A drive caddy's plastic handle swings on this part, between two ears of a zinc casting.

Measured at the pin, down from the upper ear's top face: the upper ear ends at 4.5 mm, the lower begins at 10.9 mm and ends at 15.4 mm. Both ears have a 4 mm outer radius and can be machined from above. The handle's hub is 6 mm high, with a 2.9 mm bore, and must turn freely through 45° without being clamped.

A hard pull on the open handle loads the pin sideways with about 230 N, spread over the hub. Nothing may project above or below the ears, since other caddies slide past. It is fitted from above, through the aligned hub. The plastic is PC-ABS, which some chemicals crack. One goes into each of 100,000 caddies a year.

The hub needs a smooth journal and the casting a firm hold, so one shouldered screw does both. It is cold-headed from C10C steel, with a rolled thread and nickel plating.

The plain shank is 2.8 mm in diameter, 0.1 mm under the bore. With 230 N spread over the 6.4 mm gap, it bends at about 230 × 6.4 / 8 / 2.16 = 85 MPa.

The shank runs 0.2 mm into the lower ear and ends in a cone that seats there. Tightening therefore loads the cone and the M2 thread, and leaves the ears unsqueezed and the hub free. The cone also leads the screw through the hub. At 0.15 N m the preload is about 0.15 / (0.2 × 0.002) = 375 N. It is fitted dry, because thread-locker can crack PC-ABS.

The 4 mm countersunk head lies flush, and the tip ends at 15.2 mm, inside the lower ear.

CAD program (CadQuery, mm):

```python
"""Pivot screw. Its plain shank is the lever's journal; its cone leads it through the hub, and is tightened on a seat in the lower ear to 0.15 N m."""

import cadquery as cq

PIN_HEAD, CROSS_ARM, CROSS_W, CROSS_DEEP = 4, 1.05, 0.5, 0.9
PIN_D = 2.8
PIN_THREAD = 2
PIN_JOURNAL = 11.1
PIN_L = 15.2
DRILL_CONE = 0.3
PIN_SHOULDER = PIN_JOURNAL + DRILL_CONE * (PIN_D - PIN_THREAD)
PIN_PROFILE = [(0, 0), (PIN_HEAD / 2, 0), (PIN_HEAD / 2, -0.2), (PIN_D / 2, -0.2 - (PIN_HEAD - PIN_D) / 2), (PIN_D / 2, -PIN_JOURNAL),
               (PIN_THREAD / 2, -PIN_SHOULDER), (PIN_THREAD / 2, -PIN_L), (0, -PIN_L)]
CROSS_RECESS = [(x * c - y * s, x * s + y * c) for c, s in ((1, 0), (0, 1), (-1, 0), (0, -1))
                for x, y in ((CROSS_ARM, -CROSS_W / 2), (CROSS_ARM, CROSS_W / 2), (0.35, 0.35))]

# The cross recess has upright walls and a flat floor
screw = cq.Workplane("XZ").polyline(PIN_PROFILE).close().revolve(360, (0, 0, 0), (0, 1, 0))
recess = cq.Workplane("XY").polyline(CROSS_RECESS).close().extrude(-CROSS_DEEP)

result = screw.cut(recess)
```
